Job: carry the buffer that catches a robot's lift carriage at the bottom of its travel.
- It stands upright on the turret plate, which is machined flat and can be reached from below.
- At the end of travel the underside of the carriage's nut bracket, which meets the buffer, is 221.5 mm above that plate. The buffer is 50 mm tall and must just touch it there.
- Buffer: 63 mm across, on a steel base with an M10 stud 14 mm long.
- The buffer takes 370 J in 20 mm, so the force rises to about 37 kN, straight down.
- The buffer is a wearing part and gets changed in place.
- 120 a year.

The height is settled by the neighbours: 221.5 less 50 leaves 171.5 mm. What remains is the section.

A solid bar of 63.5 mm is the nearest stock size over the 63 mm base, and backs all of it but the outer 0.75 mm, where the end is chamfered. With 3,167 mm² under 37 kN it sees only 12 MPa, so strength does not decide; support for the buffer and a broad, steady foot do. A tube would carry the load too, but would need a plug at each end for the threads.

It is C45 bright bar, so the outside needs no machining. The lathe faces both ends square and to length, chamfers them 1 mm and taps each M10, 20 mm deep. One thread takes the buffer's stud and the other a screw from under the plate, so a worn buffer unscrews while the post stays put. Both threads loosen the same way, so this needs the lower screw to be the tighter: it is drawn up first, to 50 N m with thread locker, and the buffer to only 20 N m.

The part in OpenSCAD (millimetres):

```openscad
// Buffer post.

$fn = 96;

PLATE_25 = 25.4;
PLATE_38 = 38.1;
PITCH = [[3, 0.5], [4, 0.7], [5, 0.8], [6, 1], [8, 1.25], [10, 1.5], [12, 1.75]];
TAP_DRILL = [[3, 2.5], [4, 3.3], [5, 4.2], [6, 5], [8, 6.8], [10, 8.5], [12, 10.2]];
BUFFER_POST_D = 63.5;
PEDESTAL_TOP = 950;
SEAT_H = 92;
SEAT_SUNK = 2;
SEAT_Z = PEDESTAL_TOP - SEAT_SUNK;
REDUCER_UNDER = 61;
DECK_Z = SEAT_Z + SEAT_H + REDUCER_UNDER;
TURRET_Z = DECK_Z + PLATE_25;
HEEL = [188, 1560];
LIFT_RANGE = [-184, 136];
BRACKET_FROM = -10;
LIFT_BUFFER_L = 50;
BUFFER_POST_L = HEEL[1] + LIFT_RANGE[0] - BRACKET_FROM - PLATE_38 - LIFT_BUFFER_L - TURRET_Z;
eps = 0.01;

// A round bar standing on z = 0, with both ends chamfered.
module bar(d, l, edge) {
    r = d / 2;
    rotate_extrude()
        polygon([
            [0, 0], [r - edge, 0], [r, edge],
            [r, l - edge], [r - edge, l], [0, l]
        ]);
}

// A tapped hole down from z = 0, with its tap drill's cone below.
module tapped(size, depth) {
    core = lookup(size, TAP_DRILL) / 2;
    floor_z = depth + 2.5 * lookup(size, PITCH);
    rotate_extrude()
        polygon([
            [0, eps], [0, -floor_z - 0.6 * core], [core, -floor_z],
            [core, -depth], [size / 2, -depth], [size / 2, eps]
        ]);
}

difference() {
    bar(BUFFER_POST_D, BUFFER_POST_L, 1);
    translate([0, 0, BUFFER_POST_L]) tapped(10, 20);
    mirror([0, 0, 1]) tapped(10, 20);
}
```
